- Function: joins a strap round the heel of a work boot to a hinged link behind it.
- Datum: the hinge axis, which lies across the boot.
- Link side: a fork, at least 5 mm wide inside, with a 5 mm pin. The bottom of the fork is 8.5 mm from the axis, and its cheeks reach 10.5 mm.
- Boot side: webbing, 30 mm wide and 1.5 mm thick, runs sideways past the heel. Its middle plane is 22 mm in front of the axis, and it stands upright, centred on the axis.
- The clip must swing through about 170 degrees on the link, and the strap must be threaded by hand.
- Load: about 8 N from the hanging leg, plus knocks and tugs in walking.
- Dirt and damp from the floor.
- Quantity: 40,000 a year.

Two directions cross in this piece: an upright strap, and a hinge whose lug must be thin. PA6-GF30, injection moulded, gives both in one piece. The mould parts at the strap's plane, and cores from both sides form the tunnel and the hinge bore.

- **Body:** 30 mm wide, 37 mm high and 7.1 mm deep. That leaves about 2.4 mm of wall in front of the strap and behind it.
- **Tunnel:** 2.3 × 31.4 mm at each end, narrowing slightly to the middle where the cores meet. The webbing passes with room to be threaded.
- **Lug:** about 4.4 mm thick at the pin, to turn freely in a 5 mm fork. It ends 7 mm past the axis, clear of the fork's bottom at 8.5 mm. Toward the body it grows from 11 to 23 mm high, which spreads tugs up and down.
- Two upright round bars thicken the back of the body beside the lug.

The model, in CadQuery:

```python
"""Heel clip."""

import math
import cadquery as cq

DRAFT = 0.6
PLAY = 0.25  # running fits, on the diameter or width
LEAD_IN = 0.4
SHORT_PIN = (5, 14.2, 8, 1.5)
CLIP_Y, CLIP_W, CLIP_H, CLIP_BAR_R = 22, 30, 37, 4
CLIP_LUG_R = 7
CLIP_LUG_T = 4.5
WEB_T = 1.5
HEEL_STRAP_W = 30


def tan(angle):
    return math.tan(math.radians(angle))


def wedge(x, width, root, tip):
    """An upright slab about x that is width wide at y = root and narrows by the draft toward y = tip."""
    a, b = width / 2, width / 2 - abs(tip - root) * tan(DRAFT)
    corners = [(x - a, root), (x + a, root), (x + b, tip), (x - b, tip)]
    return cq.Workplane("XY").polyline(corners).close().extrude(CLIP_H, both=True)


def rounded(width, height, radius):
    return cq.Sketch().rect(width, height).vertices().fillet(radius)


def pivot_bore(pin, width, draft=DRAFT, play=PLAY):
    """A running bore for that pin along x, through that width, with a lead-in at each end."""
    waist, x = (pin[0] + play) / 2, width / 2
    r = waist + (x - LEAD_IN) * tan(draft)
    return (
        cq.Workplane("XY")
        .polyline([(-x, 0), (-x, r + LEAD_IN), (LEAD_IN - x, r), (0, waist), (x - LEAD_IN, r), (x, r + LEAD_IN), (x, 0)])
        .close()
        .revolve(360, (0, 0, 0), (1, 0, 0))
    )


def make_heel_clip():
    """Origin at the heel pin, the shoe toward +y. The heel strap runs through it."""
    high, deep, root = CLIP_H, WEB_T + 5.6, CLIP_Y - 2
    clip = (
        cq.Workplane("XZ", origin=(0, CLIP_Y, 0))
        .placeSketch(rounded(CLIP_W, high, 2))
        .extrude(deep / 2, taper=DRAFT)
        .mirror("XZ", (0, CLIP_Y, 0), union=True)
        .faces(">Y")
        .edges()
        .fillet(1.2)
    )

    bar = cq.Workplane("XY").cylinder(high - 1.2, CLIP_BAR_R).edges("%CIRCLE").fillet(2)
    for side in (1, -1):
        clip = clip.union(bar.translate((side * (CLIP_W / 2 - CLIP_BAR_R - 0.4), CLIP_Y - deep / 2 + 1.6, 0)))

    lug = (
        cq.Workplane("YZ")
        .polyline([
            (-CLIP_LUG_R, CLIP_LUG_R - 1.5),
            (root, CLIP_LUG_R + 4.5),
            (root, -CLIP_LUG_R - 4.5),
            (-CLIP_LUG_R, 1.5 - CLIP_LUG_R),
        ])
        .close()
        .extrude(5, both=True)
        .edges("|X")
        .edges("<Y")
        .fillet(5)
        .intersect(wedge(0, CLIP_LUG_T + 0.3, root, -CLIP_LUG_R - 1))
    )
    return clip.union(lug).cut(clip_tunnels()).cut(pivot_bore(SHORT_PIN, CLIP_LUG_T + 0.2))


def clip_tunnels():
    return (
        cq.Workplane("YZ", origin=(-CLIP_W / 2 - 1, CLIP_Y, 0))
        .placeSketch(rounded(WEB_T + 0.8, HEEL_STRAP_W + 1.4, 0.5))
        .extrude(CLIP_W / 2 + 1, taper=DRAFT)
        .mirror("YZ", (0, 0, 0), union=True)
    )


result = make_heel_clip()
```
